- Cover of a shallow electronics box at the rear of a stretcher bed.
- Datum: the centre of the box's opening.
- The opening is 586 × 66 mm. A rim 22 mm wide surrounds it and carries a 2 mm rubber gasket, to be squeezed to 1.5 mm.
- Ten M5 threads in the rim: five on each long side, 150 mm apart, 41 mm from the middle line.
- One M25 cable gland passes through the lid, 127 mm left and 10 mm to the rear.
- Sloping covers begin 315 mm left and right of the centre. A belt drum turns 65 mm ahead of it: it is 80 mm across with its belt, and its axis lies 105 mm ahead of the centre and 28 mm below the rim's top. The belt runs down its rear side while a casualty is drawn in, and up it while one is let out. A fixed guard bar above the belt ends 63 mm ahead of the centre, 15 mm above the rim.
- Load: a hand leaning on it, 300 N.
- Hosed down after each use; opened for service.
- 20 a year.

A flat lid suffices, as the box is shallow and the gasket lies on a flat rim. It is laser-cut from 3 mm aluminium 5052-H32 and powder-coated, with no folds that could hold water.

At 626 × 127 mm it covers the rim almost to its edge, runs on 17 mm past it at the front, and stays 2 mm clear of the sloping cover on each side and 4 mm clear of the belt on the drum. Ten 5.5 mm holes take the M5 screws, and a 25.4 mm hole the gland, which gets its own lock nut because 3 mm is too thin for its thread.

A hand's 300 N across the 66 mm opening, borne by 100 mm of lid, gives 33 MPa. Whether the lid presses the gasket evenly between screws 150 mm apart is still to be tested with the chosen rubber. With nothing to stop the lid at 1.5 mm, the screws could crush the gasket: each has a stainless ring round it, 1.5 mm thick and 9 mm across, between lid and rim. The gasket's designer is asked for 10 mm holes to take the rings. Corners are rounded with 5 mm.

A lid that ended at the box's front wall would leave a finger trap at the drum. The gap to the belt would be 18 mm at the lid's edge and narrow to 10 mm at the wall below, and the belt runs down into it, so a hand leaning on the lid could be drawn in. The front edge therefore reaches 17 mm further forward, which leaves 4 mm to the belt. While a casualty is let out, the belt runs in under the guard bar instead, and a finger can follow it through the 10.5 mm between lid and bar. The bar's designer is asked for a 2 mm plate behind the bar, from one sloping cover to the other, with its lower edge 10.5 mm above the rim. It closes this slot to 6 mm, which ISO 13857 allows at 10 mm or more from the danger; the belt is 14 mm away. Until the plate is fitted the slot stays a finger trap, and the belt must not run. For service the lid's rear edge is raised 15 mm, so that the gland clears the gasket, and the lid is drawn back from under plate and bar.

The part in build123d (millimetres):

```python
"""Tail lid. x to the right, y to the rear, z up from the lid's underside; the opening's centre is at x = 0, y = 2020."""

import math
from build123d import *

CLEAR = {3: 3.4, 4: 4.5, 5: 5.5, 6: 6.6, 8: 9, 10: 11, 12: 13.5, 16: 17.5, 20: 22}  # clearance holes


def grid(us, vs):
    return [(u, v) for u in us for v in vs]


def about(middle, half):
    return middle - half, middle + half


def row(first, pitch, count):
    return [first + k * pitch for k in range(count)]


TUBE_X = (315, 355)
TUBE_Y = (60, 2075)
ALU_T = 3
TAIL_Y = (1965, TUBE_Y[1])
LID_REACH = 17  # past the box's front wall, to 4 mm from the belt on its drum
TAIL_OUTLET = (-127, 2030)
TAIL_SCREWS = grid(row(-300, 150, 5), (TAIL_Y[0] + 14, TAIL_Y[1] - 14))


def spot(axis, u, v, w):
    """The point at w along the axis; u and v are the two other coordinates, in the order x, y, z."""
    return Vector(*{"x": (w, u, v), "y": (u, w, v), "z": (u, v, w)}[axis])


def sketch(axis, corners, w=0):
    """A face square to the axis through corners (u, v) or (u, v, radius)."""
    points, edges, ends = [spot(axis, c[0], c[1], w) for c in corners], [], []
    for k, (here, corner) in enumerate(zip(points, corners)):
        back, on = (points[k - 1] - here).normalized(), (points[(k + 1) % len(points)] - here).normalized()
        radius, half = corner[2] if len(corner) > 2 else 0, math.radians(back.get_angle(on)) / 2
        ends.append((here + back * (radius / math.tan(half)), here + on * (radius / math.tan(half))))
        if radius:
            edges.append(Edge.make_three_point_arc(ends[k][0], here + (back + on).normalized() * (radius / math.sin(half) - radius), ends[k][1]))
    edges += [Edge.make_line(a[1], b[0]) for a, b in zip(ends, ends[1:] + ends[:1]) if (a[1] - b[0]).length > 1e-6]
    return Face(Wire.combine(edges)[0])


def oblong(us, vs, radius=0):
    return [(us[0], vs[0], radius), (us[1], vs[0], radius), (us[1], vs[1], radius), (us[0], vs[1], radius)]


def prism(axis, corners, span, mode=Mode.ADD):
    extrude(sketch(axis, corners, span[0]), span[1] - span[0], dir=spot(axis, 0, 0, 1), mode=mode)


def block(xs, ys, zs, radius=0, mode=Mode.ADD):
    prism("z", oblong(sorted(xs), sorted(ys), radius), sorted(zs), mode)


def rounds(axis, diameter, spots, span, mode=Mode.ADD):
    with Locations(*(Plane(spot(axis, u, v, sum(span) / 2), z_dir=spot(axis, 0, 0, 1)) for u, v in spots)):
        Cylinder(diameter / 2, abs(span[1] - span[0]), mode=mode)


def holes(axis, diameter, spots, span):
    rounds(axis, diameter, spots, span, Mode.SUBTRACT)


with BuildPart() as lid:
    block(about(0, TUBE_X[0] - 2), (TAIL_Y[0] - LID_REACH, TAIL_Y[1]), (0, ALU_T), 5)
    holes("z", CLEAR[5], TAIL_SCREWS, (0, ALU_T))  # a 1.5 mm ring under the lid at each screw stops it above the rim
    holes("z", 25.4, [TAIL_OUTLET], (0, ALU_T))

result = lid.part
```
